The outboard half of a quadcopter arm's sideways fold holds a 30 mm tube, starting 18 mm outboard of the fold pin's plane, whose rotor lifts up to 92 N at 323 mm. It turns 135° on a vertical 4 mm pin, 14 mm beside the arm's axis, between two lugs of 6 mm end radius and 11.2 mm apart, and it meets the inboard half face to face in the pin's plane. Measured outward from that plane, a locking collar pulls on a 45° cone from 40 to 36 mm diameter at 21 to 23 mm, slides back on a 36 mm sleeve until its end reaches 79 mm, and is blocked by a 6 mm plunger underneath at 32.2 mm; a 10 mm wide clamp ring sits beyond 79 mm, a 13.7 mm wire liner lies on the axis, and the tube must stay earthed; 600 a year, outdoors.

The joint carries 92 N x 323 mm = 30 N m, while the collar needs a smooth, round sleeve. So the body is turned from 7075-T6 bar, with tube seat, sleeve and cone cut in one chucking to run true to each other.

Collar travel and clamp ring set the outer end at 89 mm. The tube seat is 30.2 mm, which leaves room for glue, and a 2 mm slit lets the ring squeeze the end. At the plunger the sleeve alone sees about 27 N m over 2,300 mm³, or 12 MPa, so its 2.9 mm wall can take the 6.1 mm hole.

The end is milled back to the pin's plane, except for an 11 mm tongue that runs with 0.1 mm on each side between the lugs. Beside the tongue the body is relieved for 15 mm to let the lugs in. A 4 mm hole through one wall at 65 mm takes a pin that clocks the tube and earths it across the glue. The part is anodised for outdoor use, and the oxide insulates, so this hole and the cone are masked and stay bare, and the tube, anodised too, needs a bare hole for the pin. From the cone the earth path runs on through the collar to the inboard half, so the collar's own cone and the thread between those two must be bare as well.

The model, in CadQuery:

```python
"""Outer hinge. The origin is on the arm's axis in the pin's plane; z runs outward along the arm and y is up."""

import cadquery as cq

TUBE_D = 30
BOND_PLAY = 0.2
BOND_SEAT_D = TUBE_D + BOND_PLAY
PIN_V = 14
PIN_D = 4
HINGE_D, SLEEVE_D, HINGE_WAY_D = 40, 36, 14
KNUCKLE_R = 6
TONGUE_W = 11
RELIEF, RELIEF_V, RELIEF_R = 15, 4.6, 3.2
OUTER_SEAT = 18
OUTER_END = 89
LOCK_SHOULDER = 21
OUTER_PIN = 65
SLEEVE_PIN_D = 4
CATCH_Z = 32.2
CATCH_D = 6
SLEEVE_SLIT_W, SLEEVE_SLIT_L = 2, 11
OUTER_OUTSIDE = [
    (HINGE_D / 2, -KNUCKLE_R),
    (HINGE_D / 2, LOCK_SHOULDER),
    (SLEEVE_D / 2, LOCK_SHOULDER + (HINGE_D - SLEEVE_D) / 2),
    (SLEEVE_D / 2, OUTER_END - 1),
    (SLEEVE_D / 2 - 0.6, OUTER_END),
]
OUTER_INSIDE = [
    (HINGE_WAY_D / 2, -KNUCKLE_R),
    (HINGE_WAY_D / 2, OUTER_SEAT),
    (BOND_SEAT_D / 2, OUTER_SEAT),
    (BOND_SEAT_D / 2, OUTER_END - 0.5),
    (BOND_SEAT_D / 2 + 0.5, OUTER_END),
]


def turn(outside, inside):
    """Revolves the section between two lists of (radius, z) about z."""
    return (
        cq.Workplane("XZ")
        .polyline(outside + inside[::-1])
        .close()
        .revolve(360, (0, 0, 0), (0, 1, 0))
    )


def knuckle(half, flank, end):
    """Cuts a hinge half back to the pin's plane but for its knuckle, relieves it outside flank and slits its sleeve."""
    tongue = (
        cq.Workplane("XZ")
        .center(PIN_V + 0.1, 0)
        .slot2D(2 * KNUCKLE_R + 0.2, 2 * KNUCKLE_R)
        .extrude(30, both=True)
    )
    beyond = (
        cq.Workplane("XZ")
        .center(0, -KNUCKLE_R)
        .rect(60, 2 * KNUCKLE_R)
        .extrude(30, both=True)
        .cut(tongue)
    )
    relief = (
        cq.Workplane("XY", origin=(0, 0, RELIEF))
        .pushPoints([(RELIEF_V + 15, flank + 15), (RELIEF_V + 15, -flank - 15)])
        .rect(30, 30)
        .extrude(-30)
        .edges("|Z")
        .fillet(RELIEF_R)
    )
    slit = (
        cq.Workplane("XZ")
        .center(0, end)
        .slot2D(2 * SLEEVE_SLIT_L, SLEEVE_SLIT_W, 90)
        .extrude(SLEEVE_D)
    )
    return half.cut(beyond).cut(relief).cut(slit)


half = turn(OUTER_OUTSIDE, OUTER_INSIDE)
half = knuckle(half, TONGUE_W / 2, OUTER_END)

pin_hole = (
    cq.Workplane("XZ", origin=(PIN_V, 0, 0))
    .circle((PIN_D + 0.05) / 2)
    .extrude(TONGUE_W, both=True)
)
sleeve_pin_hole = (
    cq.Workplane("YZ", origin=(0, 0, OUTER_PIN))
    .circle(SLEEVE_PIN_D / 2)
    .extrude(SLEEVE_D)
)
catch_hole = (
    cq.Workplane("XZ", origin=(0, 0, CATCH_Z))
    .circle((CATCH_D + 0.1) / 2)
    .extrude(SLEEVE_D)
)

result = half.cut(pin_hole).cut(sleeve_pin_hole).cut(catch_hole)
```
